- Cross bar that holds the two aluminium cheeks of a bell crank upright and parallel.
- The cheeks' inner faces are 96 mm apart. Each has a 14 mm hole, 4.5 deep, in line with the bar, and an M8 screw coming through from outside, tightened to 20 kN.
- Rods pull on the cheeks from outside and bend each joint with up to 60 N m. The joints must not open.
- Midway between the cheeks a 76 mm tube crosses as the arm swings; its surface can come within 9.4 mm of the bar's axis.
- 40 a year.

The passing tube limits the middle, and the joints need wide ends, so the bar is waisted. It is 17 mm thick in the middle, which leaves 0.9 mm at the tube's closest approach. Over 10 mm it widens to 22 at each cheek.

The wide ends matter because the cheeks are aluminium. Round the 14 mm pilot, a 22 mm end has 226 mm² and takes the screw's 20 kN at 88 MPa; a 17 mm end would press with 274. The joint stays shut up to 20 kN x 3.86 mm = 77 N m, against the 60 asked.

In the 17 mm section, where the M8 thread ends, 60 N m makes 131 MPa. Stainless steel bears that, and is nearly three times as stiff as aluminium at this limited thickness. The bar is turned from stock with a pilot 4 mm long at each end, and tapped M8, 18 deep.

CAD program (CadQuery, mm):

```python
"""Crank bar. Stainless steel, for stiffness: it takes the moment of the upper rods, which pull outside the bearings, and holds both cheeks upright."""

import cadquery as cq

PITCH = {3: 0.5, 4: 0.7, 5: 0.8, 6: 1, 8: 1.25, 10: 1.5, 12: 1.75, 16: 2}
TAP_DRILL = {3: 2.5, 4: 3.3, 5: 4.2, 6: 5, 8: 6.8, 10: 8.5, 12: 10.2, 16: 14}
RUN_OUT = 3  # pitches drilled below a blind thread
LEAD_IN = 0.5
PILOT_PLAY = 0.05  # off the diameter of each pilot
CHEEK_Y = 48
BAR_D, BAR_END_D, BAR_END_L, BAR_TAPER_L = 17, 22, 3, 10
BAR_PILOT_D = 14
BAR_PILOT_L = 4
BAR_SCREW = 8
BAR_TAP = 18


def drill_depth(size, depth):
    return depth + RUN_OUT * PITCH[size]


BAR_END = CHEEK_Y + BAR_PILOT_L


def crank_bar_profile():
    pilot, c = (BAR_PILOT_D - PILOT_PLAY) / 2, LEAD_IN
    half = [
        (BAR_D / 2, CHEEK_Y - BAR_END_L - BAR_TAPER_L),
        (BAR_END_D / 2, CHEEK_Y - BAR_END_L),
        (BAR_END_D / 2, CHEEK_Y),
        (pilot, CHEEK_Y),
        (pilot, BAR_END - c),
        (pilot - c, BAR_END),
        (0, BAR_END),
    ]
    return half + [(r, -z) for r, z in reversed(half)]


bar = cq.Workplane("XZ").polyline(crank_bar_profile()).close().revolve(360, (0, 0), (0, 1))
for end in (">Z", "<Z"):
    bar = (
        bar.faces(end)
        .workplane(origin=(0, 0, 0))
        .cboreHole(TAP_DRILL[BAR_SCREW], BAR_SCREW, BAR_TAP, drill_depth(BAR_SCREW, BAR_TAP))
    )

result = bar
```
